Heat from a motor's controller board, whose switches carry up to 8.5 A, has to cross into an aluminium flange below it, and this part bridges the gap. The flange is 50 mm across round a neck that measures about 33.4 mm at its foot; three round lands, 5 mm across and 0.5 mm high, stand on a 44.4 mm circle at 0, 120 and 240 degrees, and the board is screwed down on them. The board's underside carries no parts but has live copper under its lacquer; 20,000 are needed a year, laid in by hand.

The gap is fixed at 0.5 mm by the lands, and both faces have some unevenness. A soft sheet of filled silicone, 0.6 mm thick, is squeezed by 0.1 mm, or 17%, so it touches both faces and insulates the board as well.

The outside matches the 50 mm flange, and the 33.6 mm bore just clears the blend at the neck. About 990 mm² remains for heat.

Three slots, 5.8 mm wide, clear the lands by 0.4 mm all round. They run out through the rim, so the operator sees at once whether the pad lies right, and no small discs have to be picked out of the sheet. A flat outline like this needs only a steel-rule die.

The model, in build123d:

```python
"""Thermal pad."""

from build123d import *

LEAD_IN = 0.4  # clearance round the lands
FLANGE_D = 50
LAND_D = 5
DRIVER_PCD, DRIVER_ANGLES = 44.4, (0, 120, 240)
PAD_T, PAD_BORE = 0.6, 33.6  # squeezed to the lands' height

with BuildPart() as pad:
    with BuildSketch():
        Circle(FLANGE_D / 2)
        Circle(PAD_BORE / 2, mode=Mode.SUBTRACT)
        with PolarLocations(DRIVER_PCD / 2 + LAND_D / 2, len(DRIVER_ANGLES), DRIVER_ANGLES[0]):
            SlotCenterToCenter(LAND_D, LAND_D + 2 * LEAD_IN, mode=Mode.SUBTRACT)
    extrude(amount=PAD_T)

result = pad.part
```
